- Carries the rotor of a 3,000 rpm servo motor and drives a belt pulley. Torque 23 N m, peak 69; side pull 800 N at x = -30.
- Datum: flange face, x = 0, rearward positive; sizes in mm.
- Pulley, x -60 to 0: 28 k6, key 8 x 7 x 50, M10 centre thread.
- Rubber lip seal for 35, x 2.5 to 9.5, pushed on from the front.
- Bearing 35 x 72 x 17 at x 14 to 31, fixed both ways; the front side takes a DIN 471 circlip.
- Rotor hub, x 63 to 211, pressed on from the rear: bore 40 to x 160, then 38; key 10 x 8 x 56 centred at x 120. It must find its key before it grips.
- Bearing 25 x 62 x 17 at x 247 to 264.
- Sensor rotors, bore 17, x 287 to 353: key 5 x 5 x 56, then a washer and an M12 x 1 nut.
- A fixed cover begins at x 365.3.
- 400 a year.

The pulley end is the weak section. Counting only a 24 mm core beside its keyway, 800 N x 25 mm gives 15 MPa in bending and 69 N m gives 25 MPa in torsion. Heat-treated 42CrMo4 carries that easily, and it also hardens well under the seal.

The shaft is turned, its keyways are milled, and the seats are ground between centres. The seal's track is induction-hardened to 54 HRC. A cone from 33 to 35 mm lets the lips slide on without being cut.

A 46 mm collar between the front bearing and the hub gives both a shoulder. The hub grips on two seats only, 40.05 and 38.05 mm, each about 25 mm long. Between them the shaft drops to 39.5 mm, so the hub slides freely over its key until the last 25 mm.

Behind the hub the diameters only step down, 35, 25, 22 and 17 mm, so everything behind it goes on from the rear. The end at x 364 clears the cover by 1.3 mm.

The part in CadQuery (millimetres):

```python
"""Shaft. It lies along z, which is the brief's x, with the flange face at z = 0; the keyways face the program's +x."""

import math
import cadquery as cq

FEEDBACK_X = 283
PRESS = 0.03  # here the play of the sensor rotors on the tail, which is turned this much under 17
LEAD = 0.5  # lead-in chamfer
NOSE_R = 0.4  # root of a turned shoulder
STACK_X = 72
CAGE_RIM = 3
BALANCE_T = 6
HUB_X = STACK_X - CAGE_RIM - BALANCE_T
HUB_BORES, HUB_STEP_Z = (40, 38), 98  # stepped, so that the hub grips only over its last stretch
CORE_SEAT_L = 25
CORE_PRESS = 0.05
END_D, END_L = 28, 60
CENTRE_THREAD, CENTRE_DEPTH = 10, 22
COLLAR_D, WAIST_D, NECK_D = 46, 39.5, 35
SEAL_LEAD, SEAL_LEAD_L = 1, 3  # the cone that the seal slides over
STEP_D, TAIL_D, TAIL_X = 22, 17, 287
TAIL_THREAD, TAIL_PITCH, SHAFT_END_X = 12, 1, 364
JOURNAL = 0.01  # k5
OUTPUT_KEY = dict(w=8, h=7, length=50, depth=4, x=-END_L / 2, on=END_D)
CORE_KEY = dict(w=10, h=8, length=56, depth=5, x=HUB_X + CORE_SEAT_L + 32, on=WAIST_D)  # guides the hub before its seats grip
TAIL_KEY = dict(w=5, h=5, length=56, depth=3, x=317, on=TAIL_D)
KEY_PRESS = 0.02  # keyways of the shaft, P9
FRONT_BEARING = dict(d=35, D=72, B=17, x=14)  # 6207
REAR_BEARING = dict(d=25, D=62, B=17, x=247)  # 6305
BEARING_CLIP = dict(t=1.5, groove=33, slot=1.6, lug=5.6, back=3.9, gap=5, hole=2.5)  # DIN 471, 35
CARRIER_L = 32
CARRIER_X = (FEEDBACK_X, FEEDBACK_X + CARRIER_L)
SENSOR_L = 24
SENSOR_RIM_Z = 6
SENSOR_SEAT_Z = 20
SENSOR_X = [x + SENSOR_SEAT_Z - SENSOR_RIM_Z for x in CARRIER_X]
PITCH = {3: 0.5, 4: 0.7, 5: 0.8, 6: 1, 10: 1.5}


def tan(degrees):
    return math.tan(math.radians(degrees))


def half_section(*corners):
    """A turned outline through (r, z); "C" or "R" and a size after a corner break it."""
    points = [c[:2] for c in corners]
    section = cq.Sketch().polygon([*points, points[0]])
    for r, z, *edge in corners:
        if edge:
            section.reset().vertices(cq.selectors.NearestToPointSelector((r, z, 0)))
            if edge[0] == "C":
                section.chamfer(edge[1])
            else:
                section.fillet(edge[1])
    return section.reset()


def turned(*corners):
    return cq.Workplane("XZ").placeSketch(half_section(*corners)).revolve(360, (0, 0, 0), (0, 1, 0))


def tap_drill_depth(d, depth):
    return depth + 3 * PITCH[d]


def tapped_hole(d, depth):
    """A blind thread below z = 0, with the rest of its tap drill and the drill's point."""
    core, drilled = (d - PITCH[d]) / 2, tap_drill_depth(d, depth)
    return turned((0, 0), (d / 2, 0), (d / 2, -depth), (core, -depth), (core, -drilled), (0, -drilled - core * tan(20)))


def centre(d):
    """A 60 degree centre below z = 0."""
    return turned((0, 0), (d / 2, 0), (0, -d / 2 / tan(30)))


def groove(r, z, width, root_d):
    """The corners of a groove in a round of radius r, from z on."""
    return [(r, z), (root_d / 2, z), (root_d / 2, z + width), (r, z + width)]


FRONT_SHOULDER_X = FRONT_BEARING["x"] + FRONT_BEARING["B"]
REAR_SHOULDER_X = REAR_BEARING["x"] + REAR_BEARING["B"] + 2
REAR_SEAT_X = HUB_X + HUB_STEP_Z
CORE_SEATS = [((d + CORE_PRESS) / 2, x, x + CORE_SEAT_L) for d, x in zip(HUB_BORES, (HUB_X, REAR_SEAT_X))]
TAIL_END_X = SENSOR_X[1] + SENSOR_L - 1
FRONT_JOURNAL_R, REAR_JOURNAL_R = (FRONT_BEARING["d"] + JOURNAL) / 2, (REAR_BEARING["d"] + JOURNAL) / 2
END_R, TAIL_R = (END_D + JOURNAL) / 2, (TAIL_D - PRESS) / 2
BEARING_CLIP_GROOVE = groove(FRONT_JOURNAL_R, FRONT_BEARING["x"] - BEARING_CLIP["slot"], BEARING_CLIP["slot"], BEARING_CLIP["groove"])
THREAD_RELIEF = groove(TAIL_THREAD / 2, TAIL_END_X, 2 * TAIL_PITCH, TAIL_THREAD - 1.6 * TAIL_PITCH)
SHAFT_FRONT = [
    (END_R, -END_L, "C", 1),
    (END_R, 0, "R", NOSE_R),
    (FRONT_JOURNAL_R - SEAL_LEAD, 0),
    (FRONT_JOURNAL_R, SEAL_LEAD_L),
    *BEARING_CLIP_GROOVE,
    (FRONT_JOURNAL_R, FRONT_SHOULDER_X, "R", NOSE_R),
    (COLLAR_D / 2, FRONT_SHOULDER_X, "C", LEAD),
]
SHAFT_REAR = [
    (COLLAR_D / 2, HUB_X, "C", LEAD),
    (CORE_SEATS[0][0], HUB_X, "R", NOSE_R),
    (CORE_SEATS[0][0], CORE_SEATS[0][2]),
    (WAIST_D / 2, CORE_SEATS[0][2] + 1),
    (WAIST_D / 2, REAR_SEAT_X - 3),
    (CORE_SEATS[1][0], REAR_SEAT_X - 1),
    (CORE_SEATS[1][0], CORE_SEATS[1][2]),
    (CORE_SEATS[1][0] - LEAD, CORE_SEATS[1][2] + 2),
    (NECK_D / 2, CORE_SEATS[1][2] + 2, "R", NOSE_R),
    (NECK_D / 2, REAR_BEARING["x"], "C", LEAD),
    (REAR_JOURNAL_R, REAR_BEARING["x"], "R", NOSE_R),
    (REAR_JOURNAL_R, REAR_SHOULDER_X, "C", LEAD),
    (STEP_D / 2, REAR_SHOULDER_X, "R", NOSE_R),
    (STEP_D / 2, TAIL_X, "C", 0.3),
    (TAIL_R, TAIL_X, "R", NOSE_R),
    (TAIL_R, TAIL_END_X, "C", LEAD),
    *THREAD_RELIEF[1:],
    (TAIL_THREAD / 2, SHAFT_END_X, "C", 1),
]
FRONT_CENTRE_D, REAR_CENTRE_D = 14.9, 4  # 60 degree centres

shaft = turned((0, -END_L), *SHAFT_FRONT, *SHAFT_REAR, (0, SHAFT_END_X))
for hole in (tapped_hole(CENTRE_THREAD, CENTRE_DEPTH), centre(FRONT_CENTRE_D)):
    shaft = shaft.cut(hole.rotate((0, 0, 0), (1, 0, 0), 180).translate((0, 0, -END_L)))
shaft = shaft.cut(centre(REAR_CENTRE_D).translate((0, 0, SHAFT_END_X)))
for key in (OUTPUT_KEY, CORE_KEY, TAIL_KEY):
    keyway = (
        cq.Workplane("YZ", origin=(key["on"] / 2 - key["depth"], 0, key["x"]))
        .slot2D(key["length"], key["w"] - KEY_PRESS, 90)
        .extrude(key["h"])
    )
    shaft = shaft.cut(keyway)

result = shaft
```
